Design the seat for a braked swivel castor under the front corner of a welded tube frame. Datum: the castor's swivel axis.

- Above: a flat field of 2 mm wall tubes. It reaches 42 mm inboard, 38 mm outboard and 50 mm to front and back of the axis. The tubes' long edges are rounded to 3 mm.
- Below: the castor's flange, 58 × 70 mm and 2.5 mm thick, with four holes for M5 on 42 mm across by 54 mm front to back.
- The castor must come off from below with ordinary spanners. The tubes' walls may not be pierced.
- Load: up to 320 N upright, half the machine's weight, plus the brake's drag.
- Wet, gritty floors.
- Needed: 800 a year.

A 2 mm tube wall is too thin for an M5 thread and mustn't be pierced, so the thread goes into a plate welded beneath it. I use 6 mm S235. An M5 × 8 bolt through the 2.5 mm flange enters it by 5.5 mm, more than its own diameter, and stops 0.5 mm short of the tube.

The plate is 70 × 90 mm. That covers the flange all round and stays 3 to 7 mm inside the edges of the tube field, which leaves a ledge for the fillet weld. Outboard, most of the 3 mm ledge is the tube's rounding: 2 mm out from the plate the tube has fallen away by 3 − √(3² − 2²) = 0.8 mm, which a fillet of 2 to 3 mm still fills. The holes lie at least 14 mm from the plate's edge, away from the weld's heat.

The outline is laser-cut with 4 mm corners, and the four holes are tapped. The threads are masked when the frame is painted.

CAD program (OpenSCAD, mm):

```openscad
// Castor plate.

$fn = 96;

sides = [-1, 1];
castor_plate = [70, 90, 6];
castor_holes = [42, 54];
corner_radius = 4;
hole_d = 5;
eps = 0.01;

// The four corners of a hole pattern.
module grid(across, along) {
    for (i = sides, j = sides)
        translate([i * across / 2, j * along / 2])
            children();
}

// A plate with rounded corners.
module plate(size, radius) {
    linear_extrude(size[2])
        offset(r = radius)
            square([size[0] - 2 * radius, size[1] - 2 * radius], center = true);
}

difference() {
    plate(castor_plate, corner_radius);
    grid(castor_holes[0], castor_holes[1])
        translate([0, 0, -eps])
            cylinder(d = hole_d, h = castor_plate[2] + 2 * eps);
}
```
